Side wall for a small control case, two a year. Take the front wall's inner face and the case floor as datums.

The back wall's inner face is 198 mm behind the front wall's. The back wall is 3 mm thick, and has two slots open at its side edge, 3 mm deep and 18.3 mm high, centred 20 and 56 mm above the floor. Plugs are pulled out of that back wall regularly. The top panel lies 76.6 mm above the floor and is carried by its own spacers.

Leads enter from outside at two places. At 183 mm back and 67 mm up, a bundle comes through with small plugs that measure 7.3 mm across corners. At 58 mm back and 57 mm up, a switch just outside the wall has two tabs 7 mm apart, and their leads go straight in. The case stands indoors, inside a metal cradle.

The spacers carry the panel, so this wall only closes the case and braces the back. Birch plywood 3 mm thick is enough. It fills the slots' depth, glues well, and the laser cuts it with all its openings in one go.

The body is 198 x 76.6 mm and butts against the front wall with glue alone. At the back, pulling a plug would peel a plain butt joint. Two tenons, 18 mm high and 3 mm long, enter the slots there and give the glue faces that work in shear. They have 0.3 mm of play in height.

Both lead holes are 12 mm. That passes the 7.3 mm plugs without force, and takes the leads from both switch tabs side by side. Above the rear hole 3.6 mm of wood remains, which is enough because nothing hangs on it.

The part in CadQuery (millimetres):

```python
"""Case left. x runs toward the back wall from the middle of the body, 99 mm behind the front wall's inner face; y is the height above the case floor."""

import cadquery as cq

HEIGHT = 455
CASTOR_HEIGHT = 48
DECK_THICK = 12
DECK_Z = CASTOR_HEIGHT + DECK_THICK
TOP_Z = DECK_Z + HEIGHT
SHEET = 2
MOUNT_HEIGHT = 12
TRAY_Z = TOP_Z + MOUNT_HEIGHT
FLOOR_Z = TRAY_Z + 2 * SHEET
GLAND_Y = 210
GLAND_Z = 598
LEAD_WAY = 12
STOP_Y = 85
STOP_Z = 588
CASE_Y = 126
CASE_LENGTH = 204
PLY = 3
LOWER_SPACER = 40
BOARD_THICK = 1.6
UPPER_SPACER = 35
TENON_HEIGHTS = (20, 56)
TENON_WIDTH = 18
CASE_HEIGHT = LOWER_SPACER + BOARD_THICK + UPPER_SPACER


def side_wall():
    return (
        cq.Workplane("XY")
        .box(CASE_LENGTH - 2 * PLY, CASE_HEIGHT, PLY, centered=(True, False, False))
        .pushPoints([(CASE_LENGTH / 2 - PLY, height) for height in TENON_HEIGHTS])
        .box(2 * PLY, TENON_WIDTH, PLY, centered=(True, True, False))
    )


wall = (
    side_wall()
    .faces(">Z")
    .workplane(origin=(0, 0, 0))
    .pushPoints([(GLAND_Y - CASE_Y, GLAND_Z - FLOOR_Z), (STOP_Y - CASE_Y, STOP_Z - FLOOR_Z)])
    .hole(LEAD_WAY)
)

result = wall
```
